A small free-running plastic wheel in a pipe robot's head needs an axle that turns with it. With the wheel's mid-plane as datum, the wheel is 8 mm wide and has a 6 mm bore. On one face it has a recess 16.2 mm across, down to 2.4 mm from the datum, with three M2 threads at 5.2 mm radius. A 4 × 8 × 3 mm ball bearing stands on each side, its inner face 4.9 mm from the datum; the inner rings are 5.4 mm outside, and the outer rings must not be touched. The fork's outer faces are 8.5 mm from the datum. A caught wheel loads the axle with 39 N. Nine a year, for use in damp air.

Strength is hardly in question: 39 N midway between bearings 12.8 mm apart gives 125 N mm, about 6 MPa in the 5.97 mm stem. 7075-T6 is chosen because it is light and gives a harder journal than 6061. Bare, it would pit in damp air, the more so against steel rings and screws, so it is anodised, 5 µm thick, and sealed, which adds about 0.005 mm to each diameter and still lets the journals into their rings. The axle is turned from both ends.

The 3.98 mm journals reach 8.2 mm from the middle, inside the fork's faces. Lands 5.2 mm across bear on the inner rings only and stop at 4.85 mm, which leaves 0.1 mm of end play in all. Medium-strength retaining compound then fixes the journals in the inner rings, which are about 0.015 mm wider than the anodised journals and would otherwise creep round them.

A plain shaft would have to be gripped by plastic alone, so a 16 mm flange, 2 mm thick, sits in the wheel's recess under three M2 screws. It ends 0.5 mm short of the bearing, which is why the screw heads are countersunk flush.

The part in build123d (millimetres):

```python
"""Guide axle."""

from math import cos, radians, sin
from build123d import *

THIRDS = (0, 120, 240)
EDGE = 0.3  # chamfer on turned ends
PLATE = 3
M2_CLEAR = 2.2
JOURNAL = 4
BEARING_FLANGE = 0.6
LAND = 5.2  # a shoulder that touches the inner ring only
SHAFT = JOURNAL - 0.02  # as turned; anodising adds about 0.005
LEG_T = 11
FORK_INNER = LEG_T / 2 - BEARING_FLANGE  # middle of the wheel to a bearing's face
WHEEL_LAND = FORK_INNER - 0.05  # leaves 0.1 of end play
AXLE_END = LEG_T / 2 + PLATE - EDGE
SINK_D = 4.5
GUIDE_W = 8
GUIDE_BORE = 6
GUIDE_FLANGE_D, GUIDE_FLANGE, GUIDE_SCREWS_R = 16, (2.4, 4.4), 5.2
GUIDE_SCREWS = [(GUIDE_SCREWS_R * cos(radians(a)), GUIDE_SCREWS_R * sin(radians(a))) for a in THIRDS]


def stepped(start, *steps, edge=EDGE):
    """The outline of a turned piece from z = start through steps of (diameter, z at its end), both ends chamfered."""
    points, z = [], start
    for d, end in steps:
        points += [(d, z), (d, end)]
        z = end
    (first, _), (last, _) = points[0], points[-1]
    return [(first - 2 * edge, start), (first, start + edge), *points[1:-1], (last, z - edge), (last - 2 * edge, z)]


GUIDE_AXLE = stepped(-AXLE_END, (SHAFT, -WHEEL_LAND), (LAND, -GUIDE_W / 2), (GUIDE_BORE - 0.03, GUIDE_FLANGE[0]), (GUIDE_FLANGE_D, GUIDE_FLANGE[1]),
                     (LAND, WHEEL_LAND), (SHAFT, AXLE_END))


def half_section(outline):
    """What is revolved about Z for a turned outline."""
    with BuildSketch(Plane.XZ) as section:
        Polygon((0, outline[0][1]), *[(d / 2, z) for d, z in outline], (0, outline[-1][1]), align=None)
    return section.sketch


with BuildPart() as axle:
    revolve(half_section(GUIDE_AXLE), Axis.Z)
    with Locations(*[(*at, GUIDE_FLANGE[1]) for at in GUIDE_SCREWS]):
        CounterSinkHole(M2_CLEAR / 2, SINK_D / 2, counter_sink_angle=90)

result = axle.part
```
